Two of these surfaces on the front wing pitch the drone up and down, so we need 120 a year. Datum: the hinge line on the wing's upper skin, 45 mm ahead of the trailing edge, with y aft.

The hinge is a flexible tape stuck on the upper faces. The bay in the wing is 939 mm long, and its skins end 0.5 mm ahead of the hinge line. The surface continues the wing's wedge. The upper face falls 0.175 and the lower face rises 0.055 per mm toward a trailing edge 2 mm thick.

At mid-length a 2 mm horn plate is bonded in from below. Its tang runs from y = 10.5 to 25 and ends 2.7 mm under the upper face. Travel is 20° either way, and the air at 40 m/s gives a hinge moment of about 0.5 N m. Keep it light, since it must not flutter, and expect rain.

The section is the same from end to end, which suits a sawn wooden strip: no mould, no skins to close, and wood takes both the tape and the horn's glue. Cedar is light. The section is about 275 mm2, so 936 mm of it weighs roughly 100 g. Paint keeps the rain out.

The strip is 936 long in the 939 bay, which leaves 1.5 mm at each end. Its nose starts 0.5 mm behind the hinge line, so the tape has a short free width to bend.

At the hinge the wedge would be 12.3 mm deep, and a square nose would strike the wing when the surface goes down. The nose is therefore bevelled at 30°, ten more than the travel. The lower face begins 7.6 mm behind the hinge.

The horn's slot is 18.4 x 2.2. It stops 2.5 mm below the upper face, so the taped side stays whole.

The model, in build123d:

```python
"""Elevator."""

import math
from collections import namedtuple
from build123d import *

EDGE = 1  # half thickness of a trailing edge
WEDGE_SLOPES = (0.175, 0.055)
Wing = namedtuple("Wing", "y z root tip root_chord tip_chord above below flap spar way kink droop motor seat cheek_window pod pod_seam footprint strake")
FRONT = Wing(
    y=448, z=263, root=260, tip=1310, root_chord=262, tip_chord=132, above=0.104, below=0.052,
    flap=(344, 1280), spar=(-202, -86), way=-1, kink=-264, droop=15.5, motor=(-347, -47), seat=-19, cheek_window=(-252, -19, 80, 22),
    # y, half width, underside, top
    pod=((-451, 4, -55, -48), (-445, 18, -62, -39), (-427, 33, -67, -28), (-395, 46, -69, -17), (-347, 53, -69, -7), (-290, 54, -67, 3),
         (-240, 55, -61, 11), (-200, 62, -47, 17), (-160, 58, -35, 18), (-110, 48, -24, 12), (-62, 20, -1, 2)), pod_seam=(-442, -230),
    footprint=(128, 290, 800, 236, 72, 50),  # the fairing on the hull: nose y, z, tail y, z, height above and below
    strake=36)
FLAP_CHORD, FLAP_GAP, FLAP_BEVEL = 45, 0.5, 30
PLAY = 0.2  # of a tab in its slot
HORN, HORN_TANG, HORN_DEPTH = 2, (11, 27), -2.5


def flap_middle(wing):
    return sum(wing.flap) / 2


def flap_section(edge=EDGE, slopes=WEDGE_SLOPES):
    """A control surface from its hinge, the taped face level; the nose is bevelled for its travel."""
    top, lean = edge + slopes[0] * FLAP_CHORD, math.degrees(math.atan(slopes[0]))
    shoulder = FLAP_GAP + (top + edge + slopes[1] * FLAP_CHORD) * math.tan(math.radians(FLAP_BEVEL))
    corners = [(FLAP_GAP, -slopes[0] * FLAP_GAP), (shoulder, -top - edge - slopes[1] * (FLAP_CHORD - shoulder)), (FLAP_CHORD, -top - edge), (FLAP_CHORD, edge - top)]
    return [tuple(Vector(corner).rotate(Axis.Z, lean))[:2] for corner in corners]


HORN_SLOT = (HORN_TANG[1] - HORN_TANG[0] + 2.4, HORN + PLAY)


def flap_ends(wing):
    return tuple(x - flap_middle(wing) for x in wing.flap)


def strip(section, ends):
    with BuildPart() as length:
        with BuildSketch(Plane.YZ.offset(ends[0])):
            Polygon(*section, align=None)
        extrude(amount=ends[1] - ends[0])
    return length.part


wing = FRONT
section = flap_section()
ends = flap_ends(wing)

with BuildPart() as surface:
    add(strip(section, ends))
    with BuildSketch(Plane.XY.offset(HORN_DEPTH)):
        with Locations((0, sum(HORN_TANG) / 2)):
            SlotOverall(*HORN_SLOT, rotation=90)
    extrude(amount=-20, mode=Mode.SUBTRACT)

result = surface.part
```
